Two of the four track hubs on our robot are not driven, and their outer ends are open. Please close them, so that mud and grit stay away from the hub bearing, and water stays out of the hull.

Taking the sprocket's outer face as zero:
- It has a round recess, 140 across and 10 deep, with a flat floor round the 68 mm bearing seat.
- Six M6 holes are tapped in that floor on an 84 mm circle, with 14 mm of thread. They are there on every sprocket.
- Behind the floor, 1 mm further in, are the end of the spindle and three M8 screw heads. The hub turns round the spindle at up to 75 rpm. The spindle is hollow, and its 24 mm bore leads into the hull.
- Nothing may stand out of the outer face, as it sets the robot's width.

The closure carries no working load, but it scrapes along kerbs and door frames. Yearly need: 200.

A plain disc, bedded in sealant, does this. I turn it from 6061 bar to 139.9 across, which drops into the 140 recess, and 10 thick, so that it ends flush with the sprocket.

Its inner face must stay flat: the spindle's end and the screw heads are only 1 mm behind it. Full thickness also makes it stiff enough to take a kerb without being pushed in against the spindle.

As there is no torque to carry, three of the six tapped holes are enough. The M6 screws are countersunk, about 3.4 deep, so no head can catch. At 20 long they leave 10 mm in the sprocket's thread. Both edges have a 0.5 chamfer.

Dry metal on metal at the recess's floor wouldn't keep water out of the spindle's bore and the hull. So I bed the disc in a thin film of non-setting sealant over the whole floor, kept off the bearing. It also closes the way in past the screws. These squeeze the film out until the disc meets the floor, so it doesn't lift the disc out of the sprocket's face.

The model, in FreeCAD:

```python
"""Idle cap."""

import math
import FreeCAD as App
import Part
from FreeCAD import Vector

LEAD_IN = 0.5
CAP_D, CAP_T = 140, 10
CLEARANCE = {3: 3.4, 4: 4.5, 5: 5.5, 6: 6.6, 8: 9, 10: 11}
HEAD_D = {"Sunk": {d: 2.24 * d for d in CLEARANCE}}


def polar(r, degrees):
    return r * math.cos(math.radians(degrees)), r * math.sin(math.radians(degrees))


def circle_of(count, d, first=0):
    return [polar(d / 2, first + 360 * k / count) for k in range(count)]


IDLE_CAP_SCREWS = circle_of(3, 84)


def clear(screw_d, grip, spots):
    """Clearance holes for a set of sunk screws, whose heads lie in the face at z = 0."""
    d, head = CLEARANCE[screw_d], HEAD_D["Sunk"][screw_d]
    depth = (head - d) / 2
    holes = []
    for x, y in spots:
        sink = Part.makeCone(head / 2, d / 2, depth, Vector(x, y, 0))
        shank = Part.makeCylinder(d / 2, grip - depth, Vector(x, y, depth))
        holes.append(sink.fuse(shank))
    return holes


# bedded in a sealant that isn't drawn
part = Part.makeCylinder((CAP_D - 0.1) / 2, CAP_T)
rims = [e for e in part.Edges if isinstance(e.Curve, Part.Circle)]
part = part.makeChamfer(LEAD_IN, rims)
for hole in clear(6, CAP_T, IDLE_CAP_SCREWS):
    part = part.cut(hole)

result = part.removeSplitter()
Part.show(result)
```
